On the arm of a toy excavator, built from a metal construction set with holes every 12.7 mm, a push rod has to turn the bucket about the end of the stick. Please design the link between them.

Datum is the bucket's pivot, a 3.97 mm bolt. The bucket's fork is clamped to the link by one such bolt 12.7 mm from the pivot. The rod's pin is 25.4 mm from the pivot, at 90° to that line. Sideways, the fork's cheek ends 7.7 mm from the arm's middle plane, and the rod's 9.5 mm spacer must seat at 8.5 mm, level with its other end.

If a tooth catches with the arm stretched out, the rod carries up to 21 N: 14 N along the line from pin to pivot and 15.5 N across it. It acts 9.7 mm outside the link's middle. We build 50,000 a year, one in each.

Three bolts at a right angle make this a flat L. The seats at 7.7 and 8.5 mm leave exactly 0.8 mm for it, so it is blanked from 0.8 mm DC01 steel and zinc plated.

In its own plane it is strong: 15.5 × 25.4 = 394 N mm at the pivot hole, on 20.7 mm³, is 19 MPa. The rod's sideways offset matters more. There, 14 × 9.7 = 136 N mm bends the long arm flatwise, and at its middle hole the 8.5 mm of metal left has 0.91 mm³: 150 MPa. The force across also twists the arm, so this needs a test. An arm much narrower than 12.7 mm would bend when a tooth catches.

Both arms are therefore 12.7 mm wide with round ends, and the inner corner has a 4 mm radius. The long arm also has a hole at 12.7 mm, to the system's pitch.

CAD program (FreeCAD, mm):

```python
"""Crank."""

import math
import FreeCAD as App
import Part
from FreeCAD import Vector

P = 12.7  # hole pitch and width of a strip
T = 0.8  # sheet
HOLE = 4.2
GUSSET_R = 4.0


def polar(radius, angle):
    return Vector(radius * math.cos(math.radians(angle)), radius * math.sin(math.radians(angle)), 0)


def on_arm(along, left, angle):
    """Point on the arm at angle, offset to the left of its centre line."""
    return polar(along, angle) + polar(left, angle + 90)


angle = 90
half = math.radians(angle / 2)

# the gusset arc touches both arms at this distance from the pivot
reach = (P / 2 + GUSSET_R) / math.tan(half)
throat = polar((P / 2 + GUSSET_R) / math.sin(half) - GUSSET_R, angle / 2)

a1 = on_arm(0, -P / 2, 0)
a2 = on_arm(P, -P / 2, 0)
a3 = on_arm(P, P / 2, 0)
a4 = on_arm(reach, P / 2, 0)
b1 = on_arm(reach, -P / 2, angle)
b2 = on_arm(2 * P, -P / 2, angle)
b3 = on_arm(2 * P, P / 2, angle)
b4 = on_arm(0, P / 2, angle)

outline = Part.Wire([
    Part.LineSegment(a1, a2).toShape(),
    Part.Arc(a2, polar(1.5 * P, 0), a3).toShape(),
    Part.LineSegment(a3, a4).toShape(),
    Part.Arc(a4, throat, b1).toShape(),
    Part.LineSegment(b1, b2).toShape(),
    Part.Arc(b2, polar(2.5 * P, angle), b3).toShape(),
    Part.LineSegment(b3, b4).toShape(),
    Part.Arc(b4, polar(P / 2, angle / 2 + 180), a1).toShape(),
])
part = Part.Face(outline).extrude(Vector(0, 0, T))

for centre in (Vector(0, 0, 0), Vector(P, 0, 0), polar(P, angle), polar(2 * P, angle)):
    part = part.cut(Part.makeCylinder(HOLE / 2, T + 2, centre - Vector(0, 0, 1)))

result = part
Part.show(result)
```
